Every time a print head comes down, this part lines it up with the shirt board below. It hangs under the head's arm, whose underside is the datum, and enters between two ball-bearing rollers, 22 mm across and 7 mm wide. Their centres end up 15.3 mm below the datum, with 7.82 mm between their rims. Beside them it passes an 11 mm wide notch whose floor is 33.8 mm down. Guide wheels bring the head to within 1 mm of centre first. The arm is tapped M4 at two points 48 mm apart and has two 3 mm pin holes 20 mm apart between them. Side load is up to 150 N. Any head must fit any board, with 0.02 mm of play. Each press has four: 4,000 a year, among ink and water.

Interchangeable heads need blades of one thickness, and rollers running on the same spot need a hard face. I use 420 stainless steel, which resists wet ink, cut to outline, drilled, hardened to 52 HRC and then ground. Thickness is 7.8 mm, held to 0.01 mm.

The blade is 28 mm deep, 5.8 mm short of the notch's floor. Its nose tapers at 15 degrees a side to 4.8 mm, so it can enter from 1.5 mm off centre, more than the wheels allow. The taper is 5.6 mm long, which leaves about 7 mm of parallel face below the rollers' centres when the head is down.

A root 62 mm long and 8 mm high takes the two M4 screws in 4.5 mm clearance holes. The screws only hold; two 3 mm spring pins fix the position.

CAD program (OpenSCAD, mm):

```openscad
// Blade. The locating blade, its root on y = 0; hardened, and ground on the nose and both faces, to 0.01 in thickness.

$fn = 96;

BLADE_T = 7.8;
BLADE_L = 32;
BLADE_H = 28;
BLADE_ROOT = [62, 8];
BLADE_SCREWS = [-24, 24];
BLADE_HOLE = 4.5;
BLADE_PINS = [-10, 10];
BLADE_PIN_D = 3;
BLADE_PIN_IN = 7;
NOSE_T = 4.8;
NOSE_ANGLE = 15;  // the blade's lead-in

NOSE_L = (BLADE_T - NOSE_T) / 2 / tan(NOSE_ANGLE);

CORNER_R = 8;
ROOT_R = 2;
eps = 0.01;

// a plate hanging from y = 0, its two lower corners rounded
module plate(size, r) {
    hull() {
        translate([-size[0] / 2, -r])
            square([size[0], r]);
        for (x = [r - size[0] / 2, size[0] / 2 - r])
            translate([x, r - size[1]])
                circle(r);
    }
}

module outline() {
    // fillets the inner corners between blade and root
    offset(r = -ROOT_R)
        offset(delta = ROOT_R) {
            plate(BLADE_ROOT, ROOT_R);
            plate([BLADE_L, BLADE_H], CORNER_R);
        }
}

// the blade's thickness, seen from its end
module section() {
    rotate([90, 0, 90])
        linear_extrude(2 * BLADE_ROOT[0], center = true)
            polygon([
                [eps, -BLADE_T / 2],
                [eps, BLADE_T / 2],
                [NOSE_L - BLADE_H, BLADE_T / 2],
                [-BLADE_H, NOSE_T / 2],
                [-BLADE_H, -NOSE_T / 2],
                [NOSE_L - BLADE_H, -BLADE_T / 2],
            ]);
}

// a hole down from the root
module hole(x, d, depth) {
    translate([x, eps, 0])
        rotate([90, 0, 0])
            cylinder(d = d, h = depth + eps);
}

module blade() {
    difference() {
        intersection() {
            linear_extrude(BLADE_T + 2 * eps, center = true)
                outline();
            section();
        }

        // screw and pin holes, down from the root
        for (x = BLADE_SCREWS)
            hole(x, BLADE_HOLE, BLADE_ROOT[1] + eps);
        for (x = BLADE_PINS)
            hole(x, BLADE_PIN_D, BLADE_PIN_IN + 1);
    }
}

blade();
```
